Each long side of a 200 kg tracked greenhouse cart carries half its weight from deck to running gear, over wet soil; we need ten a year. Positions are millimetres rearward of a datum plane / above the floor: track gearmotor at 380/147 (60 pilot, four M8 on a 90 circle, track pull 1,230 N); M16 axles at 92, −196 and −484/147, the last sliding ±12 to tension the track; 30 mm square deck tubes resting at height 364, at −200, −10, 265 and 455; 30 mm cross tubes butting at −484, −400, −196, 92 and 462/100; bumper angles resting at height 115, with outer faces at −696 and 596; M8 guard struts at 236 and 545/100. Wiring behind this side must be reachable from outside, under a sheet cover with M4 screws at −400/228 and at −247, 27, 267 and 475, heights 205 and 345.

One flat plate can hold every axle, the motor and the deck in line, so I laser-cut it from 5 mm S235, which welds readily to the tubes. It is 279 mm deep over most of its length and slopes down toward the front, and low horns run out to 588 mm behind and 688 mm ahead of the datum to carry the bumpers.

Four windows open the wiring bay. They leave at least 110 mm of plate below, where the axles and motor push, and a band of about 30 mm above. Each deck tube stands over solid plate or within 30 mm of a window's end, so the band is hardly bent.

Small tabs, 6 mm high, stand on both sides of each deck tube with 0.3 mm of play. They place the tubes for welding without a jig. The front axle gets a slot with 12 mm of travel each way, the other two plain 16.5 mm holes. Cover and struts screw into threads in the plate itself, so they need no nuts.

CAD program (CadQuery, mm):

```python
"""Chassis side, drawn lying flat: x runs rearward from the datum plane, y up from the floor, z through the plate. Names in Y and Z keep the cart's axes, rearward and up."""

from math import pi
import cadquery as cq


def grid(xs, ys):
    return [(x, y) for x in xs for y in ys]


CLEARANCE = {2.5: 2.9, 3: 3.4, 4: 4.5, 5: 5.5, 6: 6.6, 8: 9, 16: 16.5}
LUG_PITCH, TEETH, CORD = 48, 17, 5
PITCH_R = TEETH * LUG_PITCH / (2 * pi)
WHEEL_R = PITCH_R - CORD
BAND = 12
TREAD = 10
AXLE_Z, DRIVE_Y, WHEEL_STEP = WHEEL_R + BAND + TREAD, 380, 6 * LUG_PITCH
AXLE_YS = [DRIVE_Y - k * WHEEL_STEP for k in (1, 2, 3)]
DECK = 400
DECK_T = 6
TUBE = 30
SIDE_T = 5
CHASSIS_FRONT, CHASSIS_REAR, CHASSIS_LOW, CHASSIS_TOP = -540, 505, 85, DECK - DECK_T - TUBE
OUTRIGGER_YS = (-200, -10, 265, 455)
OUTRIGGER_TAB = (10, 6)
TENSION = 12
SIDE_COVER_SCREWS = [(-400, 228)] + grid((-247, 27, 267, 475), (205, 345))
CARRIER, CARRIER_T, CARRIER_YS, HORN_TOP = 40, 4, (-696, 596), CHASSIS_LOW + TUBE  # an angle on two horns of the chassis; its face
STRUT_YS = (236, 545)
STRUT_Z = 100


def plate(points, r):
    """A plate through points, SIDE_T thick, with its corners rounded to r."""
    return cq.Workplane("XY").polyline(points).close().extrude(SIDE_T).edges("|Z").fillet(r)


front, rear, beside = CARRIER_YS[0] + 2 * CARRIER_T, CARRIER_YS[1] - 2 * CARRIER_T, TUBE / 2 + 0.3
side = plate([(front, CHASSIS_LOW), (rear, CHASSIS_LOW), (rear, HORN_TOP), (CHASSIS_REAR + 30, HORN_TOP), (CHASSIS_REAR, HORN_TOP + 20), (CHASSIS_REAR, CHASSIS_TOP),
              (-260, CHASSIS_TOP), (CHASSIS_FRONT, 205), (CHASSIS_FRONT, HORN_TOP + 20), (front + CARRIER, HORN_TOP), (front, HORN_TOP)], 2)

# they locate the outriggers for welding
tabs = (
    cq.Workplane("XY")
    .pushPoints([(y + s * (beside + OUTRIGGER_TAB[0] / 2), CHASSIS_TOP + OUTRIGGER_TAB[1] / 2) for y, s in grid(OUTRIGGER_YS, (-1, 1))])
    .rect(*OUTRIGGER_TAB)
    .extrude(SIDE_T)
)
side = side.union(tabs)

for y0, y1, z0 in ((-230, 10, 195), (45, 250, 195), (285, 465, 230)):
    z1 = CHASSIS_TOP - 30
    side = side.cut(plate([(y0, z0), (y1, z0), (y1, z1), (y0, z1)], 20))
side = side.cut(plate([(-385, 195), (-265, 195), (-265, 325), (-385, 260)], 12))

result = (
    side.faces(">Z").workplane(origin=(0, 0, 0))
    .pushPoints([(AXLE_YS[2], AXLE_Z)]).slot2D(2 * TENSION + CLEARANCE[16], CLEARANCE[16]).cutThruAll()
    .pushPoints(grid(AXLE_YS[:2], (AXLE_Z,))).hole(CLEARANCE[16])
    .pushPoints(SIDE_COVER_SCREWS).hole(4)
    .pushPoints(grid(STRUT_YS, (STRUT_Z,))).hole(8)
    .pushPoints([(DRIVE_Y, AXLE_Z)]).hole(60.4)
    .center(DRIVE_Y, AXLE_Z).polarArray(90 / 2, 45, 360, 4).hole(CLEARANCE[8])
)
```
